A vacuum valve's gate hangs on two shafts, and at each one an M4 x 20 screw clamps a gate tab in a fork. We need the nut for that screw.

Measure from the skin of the 18 mm round fork, on the screw's axis. The near cheek is 6 mm thick, with a 6.2 mm hole and a 90 degree countersink, 8.5 mm at the skin. Behind it lies the tab. Its correct face has a recess 6.6 mm wide and 2.3 deep for the nut; the other face has none, and a gate slid in backwards must be stopped by the nut. The screw comes from the far side and its tip ends 2 mm outside the skin.

Tightening is 1.6 N m, about 2 kN. Nothing may stand more than 5 mm off the skin. The joint sees 1e-9 mbar and 150 °C without grease, and is opened at each gate change. 800 a year.

The countersink centres the nut and takes the 2 kN, so the head is a 90 degree cone that grows from 6 to 9.5 mm. It ends in a short rim 1 mm proud of the skin, well inside the room.

A 6 mm neck runs 8 mm below the skin: 6 through the cheek and 2 into the tab's recess, with 0.3 mm left at its floor. On a reversed gate the plain face meets the neck, and the tab can't go home.

The M4 thread runs through the full 9 mm, more than twice its diameter, and the screw's tip shows 1 mm outside.

It is turned from 316L bar in one chucking. Dry stainless threads seize in vacuum, so the nut is tumbled and silver-plated 3 µm.

The part in CadQuery (millimetres):

```python
"""Conical nut. It seats in the fork's countersink; z = 0 is the shaft's skin."""

import cadquery as cq

CLAMP_SINK = 8.5
CONE_NECK = 6
NUT_D, NUT_H, NUT_PROUD = 9.5, 9, 1

nut = (
    cq.Workplane("XZ")
    .polyline([
        (0, NUT_PROUD - NUT_H),
        (CONE_NECK / 2, NUT_PROUD - NUT_H),
        (CONE_NECK / 2, (CONE_NECK - CLAMP_SINK) / 2),
        (NUT_D / 2, (NUT_D - CLAMP_SINK) / 2),
        (NUT_D / 2, NUT_PROUD),
        (0, NUT_PROUD),
    ])
    .close()
    .revolve(360, (0, 0), (0, 1))
    .faces(">Z")
    .workplane(origin=(0, 0, NUT_PROUD))
    .hole(4)  # M4
)

result = nut
```
